Two instrument arms swing slowly through 35° about this fixed shaft, which sits in a 20 mm bore, 30 mm long, in a block behind a plate; an M5 set screw in the block, halfway along the bore, presses on it from below. Measured from the block's front face, two pairs of 8 × 16 × 5 mm ball bearings, with a 1 mm shim in each pair, are centred 85 mm in front and 57 mm behind; the arms' bars begin 70 mm in front and 47 mm behind, and a cap held by an M4 screw presses on the inner rings at each end. Either end carries up to 45 N in clean indoor air, any sag shows as an optical error, and two shafts are made a year.

Stiffness and true journals matter here, not strength, so the shaft is turned from C45 and blackened. The long front part is 24 mm thick. At 45 N on an overhang of 85 mm it sags by about 0.003 mm. Its shoulder stands against the block's face and stops the shaft from moving back; the seat behind it is 19.98 mm, to slide into the bore. Only the set screw keeps the shaft from sliding out forward or turning. It also takes up the seat's play: 0.02 mm over 30 mm would let the front bearings drop by about 0.06 mm, far more than the sag, so the screw must be tight before the arms go on.

Each journal is 7.99 mm, so the inner rings slide on. It is 10.8 mm long against a stack of 11 mm, so the cap clamps the rings and not the shaft's end. A 10.5 mm neck stops the inner ring without touching the outer one.

The weakest place is the root of the front neck: 45 N at 16 mm gives about 6 MPa. The 24 mm part and the rear seat both stop 1 mm short of the arms' bars.

The model, in CadQuery:

```python
"""Pivot shaft. Z runs back along its axis, and the block's front face lies at Z = 38."""

import cadquery as cq

PITCH = {3: 0.5, 4: 0.7, 5: 0.8, 8: 1.25}
POINT = 0.3  # a 118 degree drill's point, in diameters
GUIDE_H = 28
SLIDE_T = 10
SLIDE_BACK = GUIDE_H + SLIDE_T
JOURNAL = 8
BEARING_W = 5
RING_D = 10.5
PIN_D = JOURNAL - 0.01  # g5: the inner rings slide on, and a cap clamps them
FRONT_T = 30
REAR_T = 20
FRONT_Y = -32
REAR_Y = 85
LAP_GAP = 1
SHAFT_D = 24
SHAFT_SEAT = 20


def tapped(end, way, m, depth):
    """A thread at its major diameter; under a blind one the tap drill runs on for two pitches."""
    pitch = PITCH[m]
    core, deep = round(m - pitch + 0.001, 1), depth + 2 * pitch
    outline = [(0, 0), (m / 2, 0), (m / 2, depth), (core / 2, depth), (core / 2, deep), (0, deep + POINT * core)]
    return turned([(r, end + way * z) for r, z in outline])


def turned(outline):
    """A piece revolved from its (radius, z) outline."""
    return cq.Workplane("XZ").polyline(outline).close().revolve(360, (0, 0), (0, 1))


FRONT_LAP, REAR_LAP = FRONT_Y - FRONT_T / 2, REAR_Y + REAR_T / 2  # the middles of the bearing pairs
SHAFT_FRONT, SHAFT_REAR = FRONT_LAP - LAP_GAP / 2 - BEARING_W + 0.2, REAR_LAP + LAP_GAP / 2 + BEARING_W - 0.2


def stub(end, face, way):
    """From the shaft's end: journal for two bearings, then the neck that stops the inner ring."""
    shoulder = end + way * (2 * BEARING_W + LAP_GAP - 0.2)
    return [(PIN_D / 2 - 0.4, end), (PIN_D / 2, end + way * 0.4), (PIN_D / 2, shoulder), (RING_D / 2, shoulder), (RING_D / 2, face)]


SHAFT_FRONT_HALF = [*stub(SHAFT_FRONT, FRONT_Y + 1, 1), (SHAFT_D / 2 - 0.5, FRONT_Y + 1), (SHAFT_D / 2, FRONT_Y + 1.5), (SHAFT_D / 2, SLIDE_BACK)]
SHAFT_REAR_HALF = [*stub(SHAFT_REAR, REAR_Y - 1, -1), (SHAFT_SEAT / 2 - 0.8, REAR_Y - 1), (SHAFT_SEAT / 2 - 0.01, REAR_Y - 1.8), (SHAFT_SEAT / 2 - 0.01, SLIDE_BACK)]
SHAFT_THREAD = 13.5

result = (
    turned([(0, SHAFT_FRONT), *SHAFT_FRONT_HALF, *SHAFT_REAR_HALF[::-1], (0, SHAFT_REAR)])
    .cut(tapped(SHAFT_FRONT, 1, 4, SHAFT_THREAD))
    .cut(tapped(SHAFT_REAR, -1, 4, SHAFT_THREAD))
)
```
